The rear end of a robot's panel bin is closed by two boards side by side. This is the shorter, on the left; we need 500 a year.

Take the bin's centreline and the upper face of its floor as datum, with y positive to the right. The longer board begins at y −165.5, and the bin's outer side is at y −330. The bin's walls are 172 high. Behind this board end an 18 mm side wall, centred at y −321, and an 18 mm divider, centred at y −193. Both have pilot holes in their end faces at heights 40 and 132. The floor reaches 18 mm behind those ends and has a screw hole from below at y −255, 9 mm from its rear edge.

People lean on the rim; allow 100 N outward at the top. White surface, dry hall.

What matters is how a push at the rim leaves the board. Held only by the floor's screw, 9 mm from the outer edge, 100 N at 172 high would pull on it with 100 × 172 / 9 = 1,900 N, which I wouldn't trust to a wood screw in an MDF edge. Four screws therefore go through the board into the ends of side wall and divider, at heights 40 and 132. The upper pair takes most of the push.

The board is 18 mm MDF, 163.5 × 172, cut on the router and lacquered white. It fills the floor's 18 mm ledge flush and leaves a 1 mm joint to the longer board.

The four holes are 4.5 mm and countersunk from outside. In the lower edge a 3 mm pilot hole, 34 deep, takes the floor's screw, so the edge is less likely to split.

The model, in FreeCAD:

```python
"""Short end wall, drawn lying flat about its middle plane: x is the bin's y, y the height above the bin's floor, and +z points out of the bin."""

import FreeCAD as App
import Part
from FreeCAD import Vector

X, Y, Z = Vector(1, 0, 0), Vector(0, 1, 0), Vector(0, 0, 1)
BIN_W, BIN_H, BOARD = 660, 190, 18
WALL_H = BIN_H - BOARD
SIDE_WALL_Y, DIVIDER_Y, SEAM_Y = (BIN_W - BOARD) / 2, 193, -166
END_SCREW_ZS = (40, 132)
CROSS_SCREW_YS = (-255, -95, 95, 255)
BOARD_YS = (-SIDE_WALL_Y, -DIVIDER_Y, 0, DIVIDER_Y, SIDE_WALL_Y)

PILOT_D, PILOT_DEPTH, SCREW_HOLE, SCREW_SINK = 3, 34, 4.5, 8
END_SCREWS = [(y, z) for y in BOARD_YS for z in END_SCREW_ZS]


def screw_hole(at, way):
    hole = Part.makeCylinder(SCREW_HOLE / 2, BOARD, at, way)
    sink = Part.makeCone(SCREW_SINK / 2, SCREW_HOLE / 4, (SCREW_SINK - SCREW_HOLE / 2) / 2, at, way)
    return [hole, sink]


def edge_pilot(u):
    hole = Part.makeCylinder(PILOT_D / 2, PILOT_DEPTH, X * u, Y)
    tip = Part.makeCone(PILOT_D / 2, 0.05, 0.3 * PILOT_D, X * u + Y * PILOT_DEPTH, Y)
    return [hole, tip]


def end_board(y0, y1):
    board = Part.makeBox(y1 - y0, WALL_H, BOARD, Vector(y0, 0, -BOARD / 2))
    holes = []
    for y, z in END_SCREWS:
        if y0 < y < y1:
            holes += screw_hole(Vector(y, z, BOARD / 2), Z * -1)
    for y in CROSS_SCREW_YS:
        if y0 < y < y1:
            holes += edge_pilot(y)
    for hole in holes:
        board = board.cut(hole)
    return board.removeSplitter()


result = end_board(-BIN_W / 2, SEAM_Y - 0.5)
Part.show(result)
```
